When a relief valve opens, its disc throws this pin up 45 mm, or briefly 64 mm, as a visible flag; it must stay up until a thumb resets it. Heights count from the closed disc's top, on which the pin stands loose. A fixed guide has a 12.8 mm bore from 126 to 145 mm, with a 2 mm thick rubber ring at 142.5 mm in a groove of 16.2 mm diameter, then a 14 mm bore up to 176 mm. A sprung plunger with a round 6 mm nose points at the pin's axis at 160 mm. It rests 3.6 mm from the axis and must be held at 6.35 mm while the flag is up. A rubber sleeve, 60 mm long with a 12.5 mm bore, sits on the pin from 21 mm up, on a DIN 6799 size 10 clip, and stops it at the guide. Outdoors; 3,000 a year.

A thrown pin should be light, and a flag needs colour that lasts, so I turn it from 6061-T6 bar and anodise it yellow.

The main diameter is 12.7 mm. It runs in the guide with 0.1 mm of clearance and squeezes the rubber ring from 2 to 1.75 mm, which gives the friction that holds the flag up. The same diameter holds the plunger at 6.35 mm.

At rest the plunger faces a 6.7 mm waist, 0.25 mm clear of its nose. Below the waist, a cone 12 mm long rises by 3 mm, about 14°, and pushes the plunger out gently as the pin goes up. Above it, a shorter cone leads back to a full-size head for the thumb, which stands 4.3 mm out of the guide at rest. A 10 mm groove near the foot takes the clip under the sleeve. The overall length is 180.3 mm.

The part in CadQuery (millimetres):

```python
"""Indicator pin."""

import cadquery as cq

DISC_Z = 83.5
DISC_T = 2
DOME_H = 9
LIFT = 45
COVER_Z = 226
STEP_H = 3
LABEL_T = 0.5
PILOT_L = 12
PIN_D, PIN_TOP, PIN_HEAD, PIN_NECK = 12.7, 272, 1.5, 7
PIN_PLAY = 0.2
PIN_BUFFER = (18.5, 12.5, 60)  # a rubber sleeve: it catches the thrown pin, gives to the disc's throw, and brings the pin back to the lift
WAIST_D, CAM_L, CLIP_GROOVE = 6.7, 12, (10, 1.25)  # groove for DIN 6799 10
BOX_Z = 230
PLUNGER_Z = 21.5
GUIDE_Z = COVER_Z + STEP_H + LABEL_T
PIN_Z = DISC_Z + DISC_T - STEP_H + DOME_H + PIN_PLAY
PIN_L = PIN_TOP - PIN_Z
CLIP_TOP = GUIDE_Z - PILOT_L - LIFT - PIN_BUFFER[2] - PIN_Z
WAIST_FROM = BOX_Z + PLUNGER_Z - 3 - PIN_Z
PIN_PROFILE = [(0, 0), (PIN_D / 2 - 1, 0), (PIN_D / 2, 2), (PIN_D / 2, WAIST_FROM - CAM_L), (WAIST_D / 2, WAIST_FROM), (WAIST_D / 2, PIN_L - PIN_HEAD - PIN_NECK),
               (PIN_D / 2, PIN_L - PIN_HEAD), (PIN_D / 2, PIN_L - 0.5), (PIN_D / 2 - 0.5, PIN_L), (0, PIN_L)]


def ring(outside, inside, height):
    return cq.Workplane("XY").circle(outside / 2).circle(inside / 2).extrude(height)


pin = (
    cq.Workplane("XZ")
    .polyline(PIN_PROFILE)
    .close()
    .revolve(360, (0, 0, 0), (0, 1, 0))
    .cut(ring(2 * PIN_D, *CLIP_GROOVE).translate((0, 0, CLIP_TOP - CLIP_GROOVE[1])))
)

result = pin
```
